Upper half of a toy claw that picks up light cans and balls. The datum is a pin on the arm's tongue and the joint plane with the lower half. "In" points to the object, "ahead" to the claw's tip; sizes in mm.

- The tongue is 6 high above the joint. Its pin is 3.6 across and rises another 3.5.
- A 2.6 × 8 screw from above, 11 in and 15 behind, goes through this half into the lower one and clamps the tongue. Its thread is in the lower half's spigot, which stands up through the tongue to height 5.9.
- A second screw comes from below, 11 in and 21 ahead, and needs its thread here.
- A foam strip, 55 long, lies between heights 12 and 18. Its gripping edge is 70 in, and its middle is 35.5 ahead. A backing plate under it has two 2.4 pegs, 57.2 in and 11.5 and 59.5 ahead.
- Foam must touch the object first. The pads press with 2 N, 6 N at worst.
- Children handle it, so no sharp points. 60,000 a year.

A claw at the end of a long arm should be light, so this half is a hollow ABS shell with walls of 1.6 mm. It closes with the lower half into a box, and cross webs support the spar. Everything draws in one direction, so the injection mould needs no slides. Left solid, the block round the pin's hole would be up to 9 mm thick, and the ridge over the foam's rear edge up to 5 mm. Beside walls of 1.6 mm they would sink and cool slowly, so both are cored from below to walls of about 1.6 mm. Four ribs, 1.5 mm thick, hold the pin. With 6 N on the foam, 50.5 mm ahead of the clamping screw, the pin, 18.6 mm from that screw, pushes with at most 16 N, or 3 N/mm² on the end of one rib. The ridge has a groove on each side of the rib behind the foam, and the holes for the plate's pegs run 8 mm deep to core their bosses too. The foam still bears on the ridge's front wall and on the teeth. The lattice's rim and the hook's root stay 3 to 4 mm thick: they cool last, and may sink a little.

The tongue sits in a pocket 0.2 mm larger all round. One screw clamps it and the pin stops it from turning. That screw's head is sunk in a well over a 1.6 mm seat. The second screw cuts its thread in a hole cored 11 mm deep.

Toward the object the shell is open for the foam and its plate. Two bosses take the plate's pegs. A row of six blunt teeth lies over the foam, and ends 2.9 mm behind its edge. A small hook just ahead of the foam ends 1.2 mm behind that edge, so the foam touches first, but only by 1.2 mm.

The top is a lattice with two windows. The tip has six ribs that turn down over radii of 7 and 6 mm, so they have no point. The hook beside them juts 6.3 mm from the wall and ends only 1.7 mm wide, where children can reach it, so square corners there would be sharp points. The two upright edges of its end are rounded by 0.8 mm, like those of the teeth, and so is the corner of its root that stands up ahead of the ridge.

CAD program (FreeCAD, mm):

```python
"""Left claw top. The tongue's pin stands at x = 148.5, y = 75, and the joint plane is z = 0; "in" is -x, "ahead" is +y."""

import math
import FreeCAD as App
import Part
from FreeCAD import Vector

WALL = 1.6
DRAFT, LEAST_DRAFT, PIN_DRAFT = 1.0, 0.7, 0.55
SLIP = 0.1
PEG_D = 2.4
REACH = 120  # length of cutters that run out of a piece
PILOT_D, CLEAR_D, BOSS_D, WELL_D, SEAT = 2.1, 2.9, 5.4, 5.4, 1.6
CLAW_PIN, CLAW_BOSS, CLAW_RING, TONGUE_HALF = (148.5, 75), (137.5, 60), (137.5, 96), 6
TONGUE, TONGUE_PIN_D = [(156, 67.5), (149.3, 80, 2), (143, 77), (143, 68), (130.5, 62, 3), (135, 53, 3), (148.5, 60.5)], 3.6
CLAW_PLAN = [(155.5, 73), (130.5, 118), (100, 144), (86, 144), (86, 84.5), (89.5, 81), (111, 81, 6), (131, 62), (143, 62)]
CLAW_TOP, LATTICE_LOW, RIDGE_TOP = 19.6, 16, 23
CLAW_LATTICE = [(87, 85), (90, 81.8), (111.3, 81.8, 6), (125.5, 68.7, 1), (134.5, 78, 1), (119, 107.5, 2), (94, 129), (87, 129)]
CLAW_RIDGE = [(84.6, 85), (88.4, 81.4), (93.6, 84), (93.6, 134), (88, 142), (84.6, 142)]
RIDGE_CORES = [[(86.2, 85.7), (88.2, 83.8), (88.2, 138), (86.2, 138)],
    [(89.7, 88), (92, 88), (92, 133), (89.7, 133)]]  # on both sides of the rib behind the foam
CLAW_MOUTH = [(70, 70), (118, 60), (129, 66), (129.6, 77.6), (117.4, 103), (96.4, 122), (96.4, 138.6), (70, 138.6)]  # open toward the jaw
CLAW_RECESS = [(89.6, 83.4), (111.6, 83.4), (125.3, 71), (128.8, 74.6), (128.8, 77.6), (116.8, 102.5), (95.8, 121.6), (92, 129),
    (89.6, 129)]  # under the lattice
CLAW_TIP, TIP_RIBS, TIP_RIB_PITCH = [(118, -1), (118, 18.3), (142.5, 18.3, 7), (149.5, 11.5, 6), (149.9, -1)], 6, 2.9
SPINE_RIBS, SPINE_HALF = ((0.6, 11.6, 22.6, 33.6, 44), (0.6, 10, 22)), 2.8  # along both outer edges, from the corner between them
CLAW_WINDOWS = [[(94.5, 86.5), (107, 86.5), (110.5, 104), (94.5, 118)], [(116.5, 86), (124.5, 76), (127.5, 78.5), (118.8, 95)]]
CLAW_BAYS = [([(112, 86.6), (113.2, 92.6)], 3.2), ([(113.5, 94), (114.6, 100)], 3), ([(112.4, 105.3), (105.2, 111.6)], 1.9),
    ([(104.1, 112.6), (96.8, 119)], 1.9)]  # between the ribs under the lattice
CLAW_RIVETS = [(111, 84), (117, 104.5), (126, 72), (131.5, 78)]
JAW_MIDDLE, JAW_LENGTH, JAW_PITCH, JAW_PEG_X, JAW_PEG_SPAN = 110.5, 55, 9, 91.3, 24
PAD_FACE, PAD_WIDTH, PAD_LOW, PAD_THICK = 78.5, 9.5, 12, 6
UP = Vector(0, 0, 1)
SIDE = App.Placement(Vector(), App.Rotation(Vector(1, 1, 1), 120))  # x to y, y to z, z to x


def polar(r, angle, about=(0, 0)):
    return about[0] + r * math.cos(math.radians(angle)), about[1] + r * math.sin(math.radians(angle))


def bearing(a, b):
    return math.degrees(math.atan2(b[1] - a[1], b[0] - a[0]))


def box(u0, u1, v0, v1):
    return [(u0, v0), (u1, v0), (u1, v1), (u0, v1)]


def beside(before, at, after, by):
    """The mitre point at a corner of a line that runs `by` to the left."""
    a, b = math.radians(bearing(before or at, at if before else after)), math.radians(bearing(at if after else before, after or at))
    k = by / (1 + math.cos(a - b))
    return at[0] - k * (math.sin(a) + math.sin(b)), at[1] + k * (math.cos(a) + math.cos(b))


def inset(points, by):
    corners = list(zip(points[-1:] + points[:-1], points, points[1:] + points[:1]))
    way = math.copysign(1, sum(a[0] * b[1] - a[1] * b[0] for a, b, _ in corners))
    bulge = lambda a, b, c: math.copysign(1, way * math.sin(math.radians(bearing(b, c) - bearing(a, b))))
    return [(*beside(a, b, c, by * way), max(b[2] - by * bulge(a, b, c), 0) if b[2:] and b[2] else 0) for a, b, c in corners]


def strip(path, width):
    corners = list(zip([None] + path[:-1], path, path[1:] + [None]))
    return [beside(*c, width / 2) for c in corners] + [beside(*c, -width / 2) for c in reversed(corners)]


def outline(points, level):
    """The closed run of edges through corners (u, v) or (u, v, radius)."""
    at, runs = [Vector(p[0], p[1], level) for p in points], []
    for k, p in enumerate(points):
        r, back, ahead = p[2] if p[2:] else 0, (at[k - 1] - at[k]).normalize(), (at[(k + 1) % len(at)] - at[k]).normalize()
        half = back.getAngle(ahead) / 2
        runs.append([at[k] + back * (r / math.tan(half)), at[k] + (back + ahead).normalize() * (r / math.sin(half) - r),
                at[k] + ahead * (r / math.tan(half))] if r else [at[k]])
    edges = []
    for run, following in zip(runs, runs[1:] + runs[:1]):
        if run[1:]:
            edges.append(Part.Arc(*run).toShape())
        if (run[-1] - following[0]).Length > 1e-6:
            edges.append(Part.makeLine(run[-1], following[0]))
    return edges


def prism(points, start, end, draft=DRAFT):
    """The outline at height start, extruded to end and narrowing by the draft."""
    near = outline(points, start)
    if not draft:
        return Part.Face(Part.Wire(near)).extrude(UP * (end - start))
    far = outline(inset(points, abs(end - start) * math.tan(math.radians(draft))), end)
    faces = [Part.Face(Part.Wire(near)), Part.Face(Part.Wire(far))]
    for a, b in zip(near, far):
        a0, a1 = [v.Point for v in a.Vertexes]
        b0, b1 = [v.Point for v in b.Vertexes]
        if isinstance(a.Curve, Part.Circle):
            angle = math.degrees(a.LastParameter - a.FirstParameter)
            faces.append(Part.makeLine(a0, b0).revolve(a.Curve.Center, a.Curve.Axis, angle))
        else:
            faces.append(Part.Face(Part.makePolygon([a0, a1, b1, b0, a0])))
    return Part.makeSolid(Part.makeShell(faces))


def bar(points):
    """A long bar along x with the outline (y, z)."""
    return prism(points, -REACH, REACH, draft=0).transformed(SIDE.toMatrix())


def post(at, d, start, end, draft=DRAFT, seam=17):
    """A round boss or hole, d across at start and narrowing toward end; seam is the bearing of its seam edge."""
    foot, way, length = Vector(at[0], at[1], start), Vector(0, 0, math.copysign(1, end - start)), abs(end - start)
    if draft:
        solid = Part.makeCone(d / 2, d / 2 - length * math.tan(math.radians(draft)), length, foot, way)
    else:
        solid = Part.makeCylinder(d / 2, length, foot, way)
    return solid.rotated(foot, UP, seam)


def rod(at, d, start, end):
    return post(at, d, start, end, 0)


def turned(profile, at):
    """The profile (radius, height) revolved about the vertical through at."""
    origin, spoke = Vector(at[0], at[1], 0), Vector(0.3, -1, 0).normalize()
    points = [origin + spoke * r + UP * h for r, h in profile]
    return Part.Face(Part.makePolygon(points + points[:1])).revolve(origin, UP, 360)


def less(solid, *others):
    return solid.cut(list(others))


def fused(first, *others):
    return first.fuse(list(others)).removeSplitter()


def roofed(solid, facets, drop=0):
    """What lies under flat facets (u, v, height, rise along u, rise along v), lowered by drop."""
    for u, v, height, du, dv in facets:
        place = App.Placement(Vector(u, v, height - drop), App.Rotation(UP, Vector(-du, -dv, 1)))
        above = Part.makeBox(4 * REACH, 4 * REACH, 2 * REACH, Vector(-2 * REACH, -2 * REACH, 0))
        solid = less(solid, above.transformed(place.toMatrix()))
    return solid


top, jaw_top, back, corner = CLAW_TOP, PAD_LOW + PAD_THICK, PAD_FACE + PAD_WIDTH, CLAW_PLAN[1]
edges = bearing(corner, CLAW_PLAN[0]), bearing(corner, CLAW_PLAN[2])
inward = edges[0] - 90, edges[1] + 90
facets = [(0, 0, top, 0, 0), (140, 68, 15.5, -0.25, 0.25), *((*corner, 9.6, *polar(0.58, way)) for way in inward)]
chamfers = [(*corner, 7.4, *polar(1.6, way)) for way in inward]
ends = JAW_MIDDLE - JAW_LENGTH / 2, JAW_MIDDLE + JAW_LENGTH / 2
pegs = [(JAW_PEG_X, JAW_MIDDLE + side * JAW_PEG_SPAN) for side in (1, -1)]
tip = lambda x0, x1, by, low=0: prism(box(x0, x1, 120, 152), low, 20, draft=LEAST_DRAFT).common(
    bar(inset(CLAW_TIP, by)[1:-1] + [(CLAW_TIP[-1][0] - by, -2), (118, -2)]))
across = lambda s, k, depth: [polar(-1, inward[k], polar(s, edges[k], corner)), polar(depth, inward[k], polar(s, edges[k], corner))]
ridge = [(88.5, 0, RIDGE_TOP, -0.22, 0), (88.5, 0, RIDGE_TOP, 0.5, 0), (0, 135, RIDGE_TOP, 0, -0.55), (0, 85, RIDGE_TOP, 0, 0.5)]
# two crossed ribs, which the pin's hole parts into four; one pair lies in line with the pin's push
pin_ribs = [prism(strip([polar(-7, angle, CLAW_PIN), polar(7, angle, CLAW_PIN)], 1.7), 18, TONGUE_HALF, draft=PIN_DRAFT)
    for angle in (54, 144)]
webs = [*pin_ribs,
    prism(strip([CLAW_RING, polar(-8, inward[0], CLAW_RING)], 3), 18, -2),
    *(prism(strip(across(s, k, 6), 1.7), 18, -2, draft=PIN_DRAFT) for k in (0, 1) for s in SPINE_RIBS[k][1:-1] if not 20 < s < 25),
    prism(inset(CLAW_MOUTH, -WALL), 22, -2, draft=LEAST_DRAFT)]

# the lattice, trimmed to its height and rounded along its upper rim
lattice_top = top + 1.8
lattice = prism(CLAW_LATTICE, LATTICE_LOW, lattice_top + 1.2).common(Part.makeBox(60, 70, lattice_top, Vector(80, 65, 0))).Solids[0]
rim = [e for e in lattice.Edges if abs(e.CenterOfMass.z - lattice_top) < 1e-5]
lattice = Part.makeSolid(lattice.makeFillet(0.6, rim).Shells[0])

# spar, bosses, lattice, the ridge over the jaw, and the ribbed tip
claw = fused(roofed(prism(CLAW_PLAN, 0, 22), facets + chamfers),
    turned([(0, 0), (8.3, 0), (8, 18), (7, 19), (0, 19)], CLAW_BOSS),
    turned([(0, 7), (4.9, 7), (4.75, 16.4), (4.2, 17), (0, 17)], CLAW_PIN),
    turned([(0, 7), (4.2, 7), (4.05, 15.4), (3.6, 16), (0, 16)], CLAW_RING),
    lattice,
    roofed(prism(CLAW_RIDGE, LATTICE_LOW, 24), ridge),
    *(tip(x, x + 1.6, 0) for x in (85.9 + TIP_RIB_PITCH * k for k in range(TIP_RIBS))),
    tip(86.2, 101.7, 1.5))

# hollow spar, the mouth, and the grooves that core the ridge
spar = fused(roofed(roofed(prism(inset(CLAW_PLAN, WALL), -1, 22), facets, 1.5), chamfers, 2), tip(87.9, 100.2, 1.5 + WALL, -1))
claw = less(claw,
    less(spar, post(CLAW_RING, BOSS_D, -2, 22, -LEAST_DRAFT), post(CLAW_BOSS, 16, 18.5, -2), *webs),
    less(fused(prism(CLAW_MOUTH, -1, LATTICE_LOW + 0.4), prism(CLAW_RECESS, LATTICE_LOW, jaw_top + 0.3),
            *(roofed(prism(core, LATTICE_LOW, 24), ridge, WALL) for core in RIDGE_CORES)),
        *(post(p, 6.2, 24, PAD_LOW) for p in pegs), post(CLAW_BOSS, 16, 18.5, -2)),
    prism(box(70, back + 0.5, ends[0] - 3, ends[1] + 0.4), -1, jaw_top, draft=LEAST_DRAFT)).removeSplitter()

# teeth and tip hook
claw = fused(claw,
    *(prism([(86, y - 3.6), (86, y + 3.6), (81.4, y + 1.4, 0.8), (81.4, y - 1.4, 0.8)], jaw_top, jaw_top + 2.4, draft=0)
        for y in (JAW_MIDDLE + (k - 2.5) * JAW_PITCH for k in range(6))),
    roofed(prism([(87, ends[1] + 0.7), (87, ends[1] + 4.6, 0.8), (PAD_FACE + 1.2, ends[1] + 2.4, 0.8),
            (PAD_FACE + 1.2, ends[1] + 0.7, 0.8)], 15, 22),
        [(86, 0, 20.4, 0.4, 0)]))
claw = less(claw,
    *(f for w in CLAW_WINDOWS for f in (prism(w, 12, 26, draft=-DRAFT), prism(w, top - 0.2, 26, draft=-38))),
    *(rod(p, 1.7, top + 1.2, 24) for p in CLAW_RIVETS),
    *(rod(p, PEG_D, PAD_LOW - 0.3, PAD_LOW + 8) for p in pegs),
    less(rod(CLAW_PIN, 7.4, 16.2, 18), prism(strip([polar(-5, 20, CLAW_PIN), polar(5, 20, CLAW_PIN)], 1), 15, 19, draft=0)),
    *(prism(strip(across((a + b) / 2, k, WALL + 0.2), b - a - 1.3), -1, SPINE_HALF)
        for k in (0, 1) for a, b in zip(SPINE_RIBS[k], SPINE_RIBS[k][1:])),
    *(prism(strip(bay, width), LATTICE_LOW, top - 0.1) for bay, width in CLAW_BAYS)).removeSplitter()

# pocket for the arm's tongue, the hole for its pin between four ribs, the room round the clamping screw's sleeve, and the second screw's hole
claw = less(claw,
    prism(inset(TONGUE, -0.2), -1, TONGUE_HALF, draft=LEAST_DRAFT),
    fused(less(post(CLAW_PIN, 9.8 - 2 * WALL, TONGUE_HALF - 0.1, 14.4, draft=PIN_DRAFT, seam=54), *pin_ribs),
        post(CLAW_PIN, TONGUE_PIN_D + SLIP, TONGUE_HALF - 0.1, 14.4, draft=PIN_DRAFT)),
    less(post(CLAW_BOSS, 13.4, -1, 16.6, draft=1.8), post(CLAW_BOSS, 8, TONGUE_HALF, 18, draft=-1.2)),
    post(CLAW_RING, PILOT_D + 0.06, -0.5, 11, draft=PIN_DRAFT),
    rod(CLAW_RING, WELL_D + 0.4, 14.4, 17)).removeSplitter()

# the well for the clamping screw's head
claw = less(claw,
    post(CLAW_BOSS, WELL_D, TONGUE_HALF + SEAT, 22, draft=-LEAST_DRAFT),
    rod(CLAW_BOSS, CLEAR_D, TONGUE_HALF - 1, TONGUE_HALF + 2))

result = claw.removeSplitter()
Part.show(result)
```
